Two pieces lock a toy robot's head together, one at each ear, and also hold on a decorative ring. Counting inward from the seat in the ring, each passes the ring's floor, 1.2 mm thick with a 3.9 mm hole, then 1.3 mm of the head's frame, a gap of 0.2 mm and 1.5 mm of its shell, frame and shell with 3.0 mm holes. Inside the shell there is free space. The seat lies in a round recess of the ring, 8.6 mm across and 1.8 mm deep. The piece should fill it neatly without standing out. All three neighbours are ABS. When a child pulls both leads off the head, about 12 N lifts the frame 21.7 mm behind the two pieces, while its front bears on the shell about 29 mm before them. So 12 × (1 + 21.7 / 29) = 21 N acts across the two pieces together. They go in by hand, under 50 N, and should come out again at a pull of around 20 N on the ring, which overhangs the frame's lower edge, so that a fingernail gets behind it. That makes 400,000 a year.

This is a snap pin with a wide cap, because the part that locks the head is also what one sees in the ear.

- **Cap:** 8.4 mm across, 0.1 mm free all round in the recess, and 1.55 mm high, so it stays 0.25 mm below the ring's edge. Its underside is relieved by 0.06 mm towards the rim, so it seats near the middle and does not rock.
- **Shank:** 2.95 mm, slipping through the frame. In the shell the prongs widen to 3.05 mm and spring lightly against the hole. The pull of the leads acts across it, not on the snap.
- **Snap:** the barbs catch 4.2 mm from the seat, the sum of the three walls and the gap. The slit starts 0.7 mm below the cap, which makes the prongs as long as this short stack allows. Each is a segment of the round shank, with its outer side 0.57 mm from the neutral axis. They strain by 3 × 0.57 × 0.3 / 3.8² = 3.6%, so the material is acetal.

It is injection moulded lying, so that barbs and slit need no slide.

The part in OpenSCAD (millimetres):

```openscad
// Ear plug.

$fn = 96;

HOLE = 3;
SLIP = 0.05;
// each pin ends in two barbed prongs
BARB = 0.3;
BARB_W = 1.6;
TIP = 1.2;
SPLIT = 3.5;
PRONG = 1;
PRONG_SPRUNG = 0.05;
LEAD_IN = 0.4;
FRAME_X = 19.5;
SHELL_X = 18;
SHELL_WALL = 1.5;
EAR_FLOOR = 1.2;
EAR_CAP = 8.4;

catch = SHELL_X - SHELL_WALL - FRAME_X - EAR_FLOOR;

// The cap and its pin. The shank slips through its holes; only the ends of the prongs are tight.
module body() {
    r = EAR_CAP / 2;
    shank = (HOLE - SLIP) / 2;
    land = (HOLE + PRONG_SPRUNG) / 2;
    rotate_extrude()
        polygon([
            [0, 1.55], [1, 1.55], [r - 0.4, 1.45], [r, 1.1], [r, 0.06], [2.4, 0],
            [shank, 0], [shank, catch + 1.5], [land, catch + 1.1], [land, catch],
            [HOLE / 2, catch], [HOLE / 2, catch - TIP + LEAD_IN],
            [HOLE / 2 - 0.3, catch - TIP], [0, catch - TIP]
        ]);
}

// Two opposite lands, toward +x and -x, that click in behind the end of a hole.
// Their ramp of 45 degrees takes up the tolerances, and lets go at a pull of about 20 N,
// since the kit is taken apart for its other figures.
module barbs() {
    r = HOLE / 2;
    intersection() {
        translate([0, 0, catch])
            rotate_extrude()
                polygon([
                    [PRONG / 4, 0], [r, 0], [r + BARB, -BARB], [r + BARB, -BARB - 0.15],
                    [r - 0.2, -TIP], [PRONG / 4, -TIP]
                ]);
        cube([20, BARB_W, 200], center = true);
    }
}

// Parts the shank into two prongs; the slit runs through along y.
module slit() {
    half = HOLE / 2 - PRONG;
    rotate([90, 0, 0])
        linear_extrude(2 * HOLE, center = true)
            offset(r = 0.4) offset(delta = -0.4)
                translate([-half, catch - 2 * TIP])
                    square([2 * half, SPLIT + 2 * TIP]);
}

difference() {
    union() {
        body();
        barbs();
    }
    slit();
}
```
